Rear housing of a drone's stabilised camera ball. Datum: the tilt axis, x along it, y aft, z up.

- Hangs between a fork's arms, whose inner faces are at x ±33.6; the fork's bridge is 54 above the axis. It tilts 30° up and 110° down.
- At x +19.6 it meets a motor's rotor face, with four M2.5 screws on a 12 circle. The motor is 35 across and fills the space out to the arm.
- At x -33 to -28 it holds a 19 × 5 bearing; leads enter through that bearing's axle.
- A front shell with windows meets it at y -28, held by four 2.2 mm screws from the sides at y -22, z ±16.
- Inside: a camera 28 square, centred at z 10, reaching y 40.
- Moving mass 0.3 kg, shock 3.6 g, rain and dust.
- 150 needed each year.

Motor cup, bearing seat and thin round wall are wanted in one light piece, so it is printed in nylon powder.

The outside is a 52 mm radius sphere, which passes the fork's bridge with 2 mm to spare. It is cut flat at x ±33, leaving 0.6 mm to each arm. The round wall is 1.8 mm. The flat sides are 3 mm, as they carry motor, bearing and screws. Inside, the 50 mm radius clears the camera's rear corners by about 1.5 mm.

The motor sits in a 37 mm cup, 1 mm clear all round, on a 2 mm floor. Sinking it into the ball keeps the fork narrow. The bearing's boss is 25 mm across, with a 17 mm opening behind it for the leads.

Printing alone is too coarse for a bearing, so its seat is milled to 19.03 mm, which leaves room for retaining compound. The side screws' heads are sunk 1.9 mm, so they cannot catch the arms.

Dry, the ball would not keep out rain and dust: the front shell only butts against the 1.8 mm wall, with no lip, and screws from the sides do not press the seam shut. Their 2.5 mm holes leave 0.15 mm of play, by which the seam could gape. The motor's screw holes also pass through the cup's floor, and the axle is open round the leads. So a 1 mm bead of neutral-cure silicone goes round the seam and under the four side screws' heads as the shell is fitted, and is wiped flush, since the arms are only 0.6 mm away. The bead's section is 0.79 mm², and a 0.15 mm gap across the 3 mm sides takes 0.45 mm². The same silicone goes under the heads of the motor's four screws, and closes the axle's outer end round the leads. The bearing is of the kind with rubber seals. To reach the cameras later, the seam is cut open with a blade, and gets a fresh bead as it is closed.

CAD program (build123d, mm):

```python
"""Ball body."""

import math
from build123d import *

BALL_R = 52
BALL_HALF = 33
FACE_Y = -28  # a butt seam, sealed with silicone as the front shell is fitted
CHEEK_X = 33.6
TILT_MOTOR = (35, 14, 0, 12)
FACE_SCREW = (-22, 16)


def at(point, z_dir=(0, 0, 1), x_dir=None):
    """A place with that origin and axis."""
    z = Vector(z_dir).normalized()
    x = Vector(x_dir or ((1, 0, 0) if abs(z.X) < 0.9 else (0, 1, 0)))
    return Plane(Vector(point), x - z * x.dot(z), z)


def within(frame, point=(0, 0, 0), z_dir=(0, 0, 1), x_dir=None):
    """The same, given in another frame."""
    return Plane(frame.location * at(point, z_dir, x_dir).location)


def across(v):
    return Vector(-v.X, v.Y, v.Z)


def both(place):
    """Left and right place of a piece that is even in its own x, or has a mirrored twin."""
    return [place, Plane(across(place.origin), -across(place.x_dir), across(place.z_dir))]


def circle_of(diameter, count=4, start=45):
    return [(diameter / 2 * math.cos(a), diameter / 2 * math.sin(a)) for a in (math.radians(start + 360 * k / count) for k in range(count))]


def block(x0, x1, y0, y1, z0, z1):
    return Solid.make_box(x1 - x0, y1 - y0, z1 - z0, Plane((x0, y0, z0)))


def peg(place, diameter, z0, z1):
    return Solid.make_cylinder(diameter / 2, z1 - z0, place.offset(z0))


AFT = (0, 1, 0)
LEFT = (1, 0, 0)
SUB, KEEP = Mode.SUBTRACT, Mode.INTERSECT
TILT_FLOOR = CHEEK_X - TILT_MOTOR[1]
TILT_AXIS = at((0, 0, 0), LEFT, AFT)
BEARING_D = 19
BEARING_W = 5
BEARING_PLAY = 0.03  # both rings are set with retaining compound


def face_screws():
    y, z = FACE_SCREW
    return [p for s in (1, -1) for p in both(at((BALL_HALF - 1.9, y, s * z), LEFT))]


def ball_slice(radius, half):
    with BuildPart() as part:
        Sphere(radius, rotation=(0, 90, 0))
        add(block(-half, half, -60, 60, -60, 60), mode=KEEP)
    return part.part


cup = TILT_MOTOR[0] + 2
with BuildPart() as part:
    add(ball_slice(BALL_R, BALL_HALF))
    add(ball_slice(BALL_R - 1.8, BALL_HALF - 3), mode=SUB)
    add([peg(TILT_AXIS, cup + 3.6, TILT_FLOOR - 2, BALL_HALF), peg(TILT_AXIS, BEARING_D + 6, -BALL_HALF, -BALL_HALF + BEARING_W + 1.5)])
    split(bisect_by=at((0, FACE_Y, 0), AFT))
    add([peg(TILT_AXIS, cup, TILT_FLOOR, 40), peg(TILT_AXIS, BEARING_D + BEARING_PLAY, -40, BEARING_W - BALL_HALF), peg(TILT_AXIS, BEARING_D - 2, -40, 0)], mode=SUB)
    add([peg(within(TILT_AXIS, (a, b, 0)), 2.8, 0, 30) for a, b in circle_of(TILT_MOTOR[3])], mode=SUB)
    add([peg(p, d, z, 3) for p in face_screws() for d, z in ((2.5, -3), (4.6, 0))], mode=SUB)

result = part.part
```
